Needed: the sliding jaw of a bench vise, 5,000 a year. Measure y forwards from its gripping face and z up from the screw axis, with the vise shut.

It slides in a tunnel 44 mm wide and 52 mm high, floor at z −26, from y −2 backwards. Its mouth slopes back above z −10, so that from z 10 up its sides and roof start at y −11. It opens 140 mm and must then still have at least 80 mm in the tunnel. It passes over a fixed nut: a 26 mm barrel on the axis and a 24 mm wide foot down to the floor.

The 18 mm screw pushes through a 30 mm washer on a face at y 65. A return spring with two 30 mm washers, 30 mm long when free, goes in from below and bears on the back of that wall at y 51. A split pin follows, also from below, at y 24.

The jaw plate is 125 × 19 × 9 mm, top at z 104, with M5 screws at x ±35, z 91.5, 9 mm deep. Work needs 65 mm of depth below the jaw top. Grip is 9 kN at z 94.5, or 24 kN if the handle is overpulled. Filings fall from above.

The grip acts 94.5 mm above the screw, so the slide must carry 9 × 94.5 = 850 Nm while straddling the nut. An inverted channel does both, and it roofs the screw against filings. It is 43.6 × 51.6 mm outside and 30 mm wide inside, with an 8 mm roof. Its section modulus at the lower edges is about 7,200 mm³, so the stress there is 118 MPa, and about 315 MPa at 24 kN. Ductile iron 500-7 has a proof stress of 320 MPa.

The slide ends at y −234, which at full opening leaves 92 mm on the tunnel's floor and 83 mm under its roof. Near the head it keeps its cast top, and the depth for work is 76 mm.

Jaw and slide are one sand casting, made on its side with a core for the channel. The core widens to a pocket 40 mm wide and 31 mm long, so the free spring drops in with both washers. The front wall is 14 mm thick, bored 18.5 mm. The slide's milled faces run out in 10 mm radii, which avoids sharp notches.

CAD program (FreeCAD, mm):

```python
"""Moving jaw. Here the gripping face is at y = 85 and the screw axis at z = 70."""

from math import copysign, degrees, radians, tan
import FreeCAD as App
import Part
from FreeCAD import Vector

DRAFT, EDGE_R, SMALL_R, ROOT_R = 1.5, 2.5, 1.5, 4
STOCK, CORE_PRINT = 2, 20
FAR = 200  # reach of a cut that runs right through
NECK_W = 68
FLOOR_Z, TUNNEL_W, TUNNEL_H = 44, 44, 52
THROAT_Z = 136
THROAT_R = 10
JAW_Y, JAW_TOP = 85, 174
PLATE_H = 19
PLATE_T = 9
PLATE_Z = JAW_TOP - PLATE_H / 2
WING_L, WING_DEPTH, WING_Z, WING_BLEND, WING_R = 122, 31, 144, 14, 6
BROW_Z = 170
BROW_SLOPE = 8
BROW_R = 22
FRONT_BROW_DEPTH, LEDGE, LEDGE_Z = 29, 6, 148
SCREW_D = 5
SCREW_PITCH = 0.8
SCREW_SPAN = 70
SCREW_DROP = 3
SCREW_TAP = 10.5
SCREW_DRILL = 12
SCREW_X, SCREW_Z = (-SCREW_SPAN / 2, SCREW_SPAN / 2), PLATE_Z - SCREW_DROP
SLIDE_PLAY = 0.4
SLIDE_W, SLIDE_H, SLIDE_END = TUNNEL_W - SLIDE_PLAY, TUNNEL_H - SLIDE_PLAY, -149
CHANNEL_W, CHANNEL_Z, CHANNEL_R = 30, 87.5, 5
HEAD_Y, HEAD_ROOT, CHEST_Y, CHEST_Z, CHEST_R = 100, 7, 146, 96, 60
POCKET_W, POCKET_Y, POCKET_Z, WALL_Y = 40, 105, 90, 136
NOSE_Y, NOSE_D, NOSE_FLARE, NOSE_BORE = 150, 36, 4, 18.5
RUNOUT_R, SIDE_END, BAND_END, BAND_Z, TOP_END = 10, 87, 76, 86, 75  # where the milled faces of the slide run out
AXIS_Z = 70
SLOPE = tan(radians(DRAFT))


def on_plane(shape, x):
    """The edges that lie flat in the plane square to X."""
    return [
        e for e in shape.Edges
        if not e.Degenerated and all(abs(p.x - x) < 0.01 for p in e.discretize(Number=5))
    ]


def drawn(corners, reach):
    """A side profile that runs from the parting at x = 0 out to reach, with draft.

    Its corners are (y, z), or (y, z, radius) where they are rounded, anticlockwise seen from +X.
    """
    out = Vector(1, 0, 0)
    inset = reach * SLOPE
    points = [Vector(0, c[0], c[1]) for c in corners]
    faces, sides = [], []
    for last, point, following, corner in zip(
        points[-1:] + points[:-1], points, points[1:] + points[:1], corners
    ):
        before = (point - last).normalize()
        after = (following - point).normalize()
        turn = before.cross(after)
        normals = [out.cross(before), out.cross(after)]
        mitre = (normals[0] + normals[1]) * (1 / (1 + normals[0].dot(normals[1])))
        if len(corner) > 2:
            r = copysign(corner[2], turn.x)  # negative in a hollow corner
            centre = point + mitre * r
            start, end = [(centre - n * r, centre - n * (r - inset) + out * reach) for n in normals]
            line = Part.LineSegment(*start).toShape()
            faces.append(line.revolve(centre, turn, degrees(before.getAngle(after))))
        else:
            start = end = (point, point + mitre * inset + out * reach)
        sides.append((start, end))
    for (_, (a, b)), ((d, c), _) in zip(sides, sides[1:] + sides[:1]):
        faces.append(Part.Face(Part.makePolygon([a, d, c, b, a])))
    flanks = Part.Compound(faces)
    for x in (0, reach):
        rim = Part.Wire(Part.sortEdges(on_plane(flanks, x))[0])
        faces.append(Part.Face(rim))
    shell = Part.Shell(faces)
    if shell.Volume < 0:  # its faces look inwards
        shell.reverse()
    return Part.Solid(shell)


def brow(depth):
    """The corners of the jaw's side profile from its back, over the top to under its ledge."""
    fall = tan(radians(BROW_SLOPE))
    lip = PLATE_T - LEDGE
    return [
        (JAW_Y + depth, BROW_Z - (depth - PLATE_T) * fall, BROW_R),
        (JAW_Y + lip, BROW_Z + LEDGE * fall, ROOT_R),
        (JAW_Y + lip, LEDGE_Z, ROOT_R),
    ]


def jaw_casting(profile):
    """The right half of a neck of that side profile, which blends into the wing behind the plate."""
    back, front = JAW_Y + WING_DEPTH, JAW_Y - WING_DEPTH
    wing = [(back, WING_Z, WING_R), (back, FAR, WING_R), (front, FAR, WING_R), (front, WING_Z, WING_R)]
    neck = Part.makeBox(NECK_W / 2, 2 * FAR, 3 * FAR, Vector(0, -FAR, -1.5 * FAR))
    jaw = neck.fuse(drawn(wing, WING_L / 2)).removeSplitter()
    wing_root = [e for e in on_plane(jaw, NECK_W / 2) if e.Length < FAR]
    jaw = jaw.makeFillet(WING_BLEND, wing_root)
    jaw = jaw.common(drawn(profile, WING_L / 2 + 1)).removeSplitter()
    lowest = min(on_plane(jaw, NECK_W / 2), key=lambda e: e.CenterOfMass.z)
    jaw = jaw.makeFillet(EDGE_R, [lowest])
    return jaw.makeFillet(SMALL_R, on_plane(jaw, WING_L / 2))


def tapped_hole(d, pitch, tapped, drilled):
    """A blind thread along +Y, with the tap drill's hole and point behind it."""
    r = (d - pitch) / 2
    corners = [(0, 0), (d / 2, 0), (d / 2, tapped), (r, tapped), (r, drilled),
               (0, drilled + r / tan(radians(59))), (0, 0)]
    profile = Part.Face(Part.makePolygon([Vector(x, y, 0) for x, y in corners]))
    return profile.revolve(Vector(0, 0, 0), Vector(0, 1, 0), 360)


def plate_seat():
    """The milled ledge of the jaw and the two tapped holes of its plate."""
    seat = Part.makeBox(FAR, 2 * PLATE_T, 2 * PLATE_H,
                        Vector(-FAR / 2, JAW_Y - PLATE_T, JAW_TOP - PLATE_H))
    hole = tapped_hole(SCREW_D, SCREW_PITCH, SCREW_TAP, SCREW_DRILL)
    return seat.multiFuse([hole.translated(Vector(x, JAW_Y + PLATE_T, SCREW_Z)) for x in SCREW_X])


def channel_section(width, roof, start, end):
    """A length of channel from y = start to y = end, rounded under its roof."""
    low = FLOOR_Z - CORE_PRINT
    corners = [(-width / 2 - 1, low), (width / 2 + 1, low), (width / 2, roof), (-width / 2, roof),
               (-width / 2 - 1, low)]
    section = Part.Face(Part.makePolygon([Vector(x, start, z) for x, z in corners]))
    channel = section.extrude(Vector(0, end - start, 0))
    roof_edges = [e for e in channel.Edges if e.BoundBox.ZMin > roof - 0.01 and e.BoundBox.YLength > 1]
    return channel.makeFillet(CHANNEL_R, roof_edges)


def channel_core():
    """The channel of the slide, which opens into a pocket that takes the free spring with both its washers."""
    pocket = channel_section(POCKET_W, POCKET_Z, POCKET_Y, WALL_Y)
    ends = [e for e in pocket.Edges if e.CenterOfMass.z > FLOOR_Z and e.BoundBox.YLength < 1]
    pocket = pocket.makeFillet(STOCK, ends)
    channel = channel_section(CHANNEL_W, CHANNEL_Z, POCKET_Y, SLIDE_END - CORE_PRINT)
    return pocket.fuse(channel)


def moving_jaw_casting():
    half = SLIDE_W / 2 + STOCK
    low, high = FLOOR_Z / 2, FLOOR_Z + SLIDE_H + STOCK + half * SLOPE
    jaw = jaw_casting([(HEAD_Y, THROAT_Z, THROAT_R), (HEAD_Y, 0, ROOT_R), (CHEST_Y, 0, ROOT_R),
                       (CHEST_Y, CHEST_Z, CHEST_R), *brow(FRONT_BROW_DEPTH)])
    beam = drawn([(SLIDE_END, low), (POCKET_Y, low), (POCKET_Y, high), (SLIDE_END, high)], half)
    beam = beam.makeFillet(STOCK, on_plane(beam, half))
    root = App.BoundBox(-1, HEAD_Y - 1, low - 1, half + 1, HEAD_Y + 2, high + 1)
    jaw = jaw.fuse(beam).removeSplitter()
    jaw = jaw.makeFillet(HEAD_ROOT, [e for e in jaw.Edges if root.isInside(e.BoundBox)])
    jaw = jaw.fuse(jaw.mirror(Vector(0, 0, 0), Vector(1, 0, 0)))
    boss = Part.makeCone(  # boss for the thrust washer
        NOSE_D / 2 + NOSE_FLARE, NOSE_D / 2 - NOSE_FLARE, 2 * NOSE_FLARE,
        Vector(0, NOSE_Y + STOCK - 2 * NOSE_FLARE, AXIS_Z), Vector(0, 1, 0),
    )
    return jaw.fuse(boss).cut(channel_core())


def milled(height):
    """A milling cut along +Y, as wide as the cutter, which stops with its axis at the origin."""
    a, b = Vector(-RUNOUT_R, -2 * FAR, 0), Vector(-RUNOUT_R, 0, 0)
    c, d = Vector(RUNOUT_R, 0, 0), Vector(RUNOUT_R, -2 * FAR, 0)
    path = Part.Wire([
        Part.LineSegment(a, b).toShape(),
        Part.Arc(b, Vector(0, RUNOUT_R, 0), c).toShape(),
        Part.LineSegment(c, d).toShape(),
        Part.LineSegment(d, a).toShape(),
    ])
    return Part.Face(path).extrude(Vector(0, 0, height))


# the sole and the nose are milled flat
jaw = moving_jaw_casting().common(
    Part.makeBox(2 * FAR, 2 * FAR, FAR, Vector(-FAR, NOSE_Y - 2 * FAR, FLOOR_Z))
)

for end, height in ((SIDE_END, BAND_Z - FLOOR_Z), (BAND_END, SLIDE_H + 2 * STOCK)):  # sides of the slide, shorter under the wings
    for side in (-1, 1):
        jaw = jaw.cut(milled(height).translated(Vector(side * (SLIDE_W / 2 + RUNOUT_R), end, FLOOR_Z)))

jaw = jaw.cut(  # top of the slide, left bare
    milled(NECK_W)
    .rotated(Vector(0, 0, 0), Vector(0, 1, 0), 90)
    .translated(Vector(-NECK_W / 2, TOP_END, FLOOR_Z + SLIDE_H + RUNOUT_R))
)

jaw = jaw.cut(plate_seat())

jaw = jaw.cut(
    Part.makeCylinder(NOSE_BORE / 2, NOSE_Y - WALL_Y + 1, Vector(0, NOSE_Y, AXIS_Z), Vector(0, -1, 0))
)

result = jaw.removeSplitter()
Part.show(result)
```
